Two M2 screws, 18 mm apart, hold the back of a gripper's servo to the 1.5 mm sheet of a robot's palm. This part goes under their heads, on the outside of the sheet. The screws are the 8 mm long socket type with 3.8 mm heads, already stocked for the head of the robot, and the threads in the servo are only 6 mm deep. The forearm's plate, 1.5 mm thick, lies on the same sheet and ends 7.5 mm from the line of the screws. The servo can stall at 3.4 N m, which tugs at these screws, and the hand is knocked in falls. 2,000 are needed a year.

An 8 mm screw through 1.5 mm of sheet would go 6.5 mm into a thread 6 mm deep, and bottom before it clamps. A packing of 1.5 mm brings that down to 5 mm, which leaves 1 mm free and still gives twelve turns of thread.

Washers could do the same, but a standard M2 washer is only 0.3 mm thick, so it would take five under each head: ten loose, small parts to hold on a hand. One strap with both holes goes on in one move, and spreads the clamping force a little wider around each screw.

It is cut flat by laser from 1.5 mm 5052-H32 and ends level with the forearm's plate beside it. The width is 5.5 mm, so the 3.8 mm heads sit fully on it and 4.75 mm remains to that plate. The ends are round about the screws, 23.5 mm overall, with no corner to catch. The holes are 2.2 mm.

CAD program (CadQuery, mm):

```python
"""Palm strap."""

import cadquery as cq

T = 1.5
M2_CLEAR = 2.2
ACROSS = 9


def both(*corners):
    """The corners of a right half, then those of its mirror image."""
    return (*corners, *((-c[0], *c[1:]) for c in reversed(corners)))


strap = (
    cq.Workplane("XY")
    .slot2D(2 * ACROSS + 5.5, 5.5)
    .pushPoints(both((ACROSS, 0)))
    .circle(M2_CLEAR / 2)
    .extrude(T)
)

result = strap
```
